The clutch lever pulls its rod through a compression spring, so that the belts stay tight as they stretch. Something has to turn the lever's pull into a push on that spring. That is your part.

At its upper end an M8 bolt, with a head 5.3 high on the inside, joins it to the lever's rod end. At its lower end the M8 clutch rod slides through. The spring is 18 in outside diameter and stands inside on the lower end, 62 long when the clutch is engaged. Above it the rod carries a 24 mm washer and a lock nut, 13 across flats, which sets the tension with a spanner. The rod's tip is then 78 above the spring's seat, and it rises another 17 when the clutch is released.

The pull is 420 N engaged and 570 N at most. Outdoors. 300 a year.

The part needs two cross walls joined by two sides, open enough for a spanner. A slice of box tube is just that: 24 mm sawn from 120 × 40 × 4 mm S235, with one 10 mm hole drilled through both short walls. There is no weld, and the holes line up because one pass drills them.

Inside it is 112 mm long. The rod's tip at its highest needs 78 + 17 = 95 mm and the bolt head 5.3, so nearly 12 mm remains. The inner width of 32 mm takes the 24 mm washer.

The end wall is the weakest place. Taken as a simple beam of 32 mm span, 570 N gives 4.6 N·m. Beside the hole 14 mm of width is left, 4 mm thick, which gives 122 MPa. The real corners are stiff, so it will be lower.

It is tumbled to take off the saw's burrs, then zinc plated.

The part in CadQuery (millimetres):

```python
"""Spring cage. A slice of box tube. It pulls the clutch rod through the spring, which follows the belts as they bed in."""

import cadquery as cq

BOX_W = 40
BOX_WALL = 4
BOX_R = 6
CAGE_L = 120
CAGE_W = 24
CAGE_HOLE = 10


def box_tube(w, h, wall, start, end, radius=BOX_R):
    section = cq.Workplane("XY", origin=(0, 0, start))
    outer = section.rect(w, h).extrude(end - start).edges("|Z").fillet(radius)
    bore = (
        section.rect(w - 2 * wall, h - 2 * wall)
        .extrude(end - start)
        .edges("|Z")
        .fillet(radius - wall)
    )
    return outer.cut(bore)


cage = box_tube(BOX_W, CAGE_L, BOX_WALL, -CAGE_W / 2, CAGE_W / 2)
rod_hole = cq.Workplane("XZ").circle(CAGE_HOLE / 2).extrude(CAGE_L, both=True)

result = cage.cut(rod_hole)
```
